Design the left leg of a six-legged robot that walks on a metal floor, 27 mm below the hips. Datum: centreline at hip level; x outward, y to the tail, z up.

A muscle wire pulls from (36.5, 0.4, 1.1), just behind the knee, toward an anchor at (2, 7, −2). It gives 1.4 N at most and shortens by 1.2 mm. Cold, it must be kept taut with about 0.5 N. Each pull should take the foot about 4 mm back; nothing else returns it. The foot should grip going back and slide going forward.

In the body, a 0.8 mm copper wire runs along y at x 0, to be soldered to. A 0.6 mm hole goes up at (0.65, −5.5), and a slot 1.5 mm wide leads out at y 0. A tube 4 mm long with a 0.9 mm bore must slide on from the foot to the knee. The leg carries up to 0.27 N, and 0.43 A from its muscle. We need 60 a year.

With no other return spring, the leg itself has to be one: a single 0.5 mm music wire, bent at the bench. Its thigh is a cantilever 35 mm long. About 1.3 N bends it 7° back, which moves the foot 4.3 mm. Wire of 0.6 mm would need twice that force. I overbend the hip by 4.5°, so that the thigh pulls on the cold muscle with 0.55 N.

The root laps the copper wire and hooks up into the hole, so the solder doesn't take the twist alone. The thigh rises 2.5° to the knee, and the shank leans 4.5° outward and 5° forward.

The foot points back and 38° down, to dig in on the pull. Its ankle has a 5.5 mm radius: on that curve the 4 mm tube needs 0.396 mm of play and has 0.4 mm, so the least burr would jam it. Before any leg is bent, the ankle must go to a 6 mm radius, where the tube needs 0.36 mm; the 3.5 mm foot still has room for that. The other bends are 1 mm.

CAD program (CadQuery, mm):

```python
"""Left leg, drawn as its cold muscle holds it. Bend the hip 4.5 degrees past this, so that the free thigh points forward."""

from math import cos, radians, sin, tan
import cadquery as cq

LEG_D, LEG_R = 0.5, 1
SPAN = 73
HIP_Z = 27
THIGH_RISE, SPLAY, RAKE = 2.5, 4.5, 5  # the thigh rises to the knee; the shank leans out and forward
FOOT_L, FOOT_DIP = 3.5, 38  # ratchet foot: it points back and down, so it digs in on the pull and slides on the return
ANKLE_R = 5.5  # the 4 mm tube only just slides round it
LAP, HOOK_H = 5.5, 2  # root: along the bus, then up into a hole, where its cut end stays below the back
BUS_D = 0.8
ROOT_X = (BUS_D + LEG_D) / 2


def leaning(angle):
    """A unit step upward that leans back by the angle."""
    return cq.Vector(0, sin(radians(angle)), cos(radians(angle)))


def shank(side):
    """The knee of a leg, and the way up along its shank for each mm of height."""
    up = cq.Vector(-side * tan(radians(SPLAY)), tan(radians(RAKE)), 1)
    knee = cq.Vector(side * SPAN / 2, 0, (SPAN / 2 - ROOT_X) * tan(radians(THIGH_RISE)))
    return knee, up


def leg_corners(side):
    (knee, up), toe = shank(side), leaning(90 + FOOT_DIP) * FOOT_L
    drop = HIP_Z + knee.z + toe.z - LEG_D / 2 * cos(radians(FOOT_DIP))
    ankle = knee - up * drop
    x = side * ROOT_X
    return [cq.Vector(x, -LAP, HOOK_H), cq.Vector(x, -LAP, 0), cq.Vector(x, 0, 0), knee, ankle, ankle + toe]


LEG_RADII = [LEG_R, LEG_R, LEG_R, ANKLE_R]
corners = leg_corners(1)

centre = []
here = corners[0]
for before, corner, after, r in zip(corners, corners[1:], corners[2:], LEG_RADII):
    come, go = (corner - before).normalized(), (after - corner).normalized()
    back = r * tan(come.getAngle(go) / 2)
    bend = corner - come * back
    centre.append(cq.Edge.makeLine(here, bend))
    here = corner + go * back
    centre.append(cq.Edge.makeTangentArc(bend, come, here))
centre.append(cq.Edge.makeLine(here, corners[-1]))

result = (
    cq.Workplane(cq.Plane(corners[0], xDir=(1, 0, 0), normal=corners[1] - corners[0]))
    .circle(LEG_D / 2)
    .sweep(cq.Wire.assembleEdges(centre))
)
```
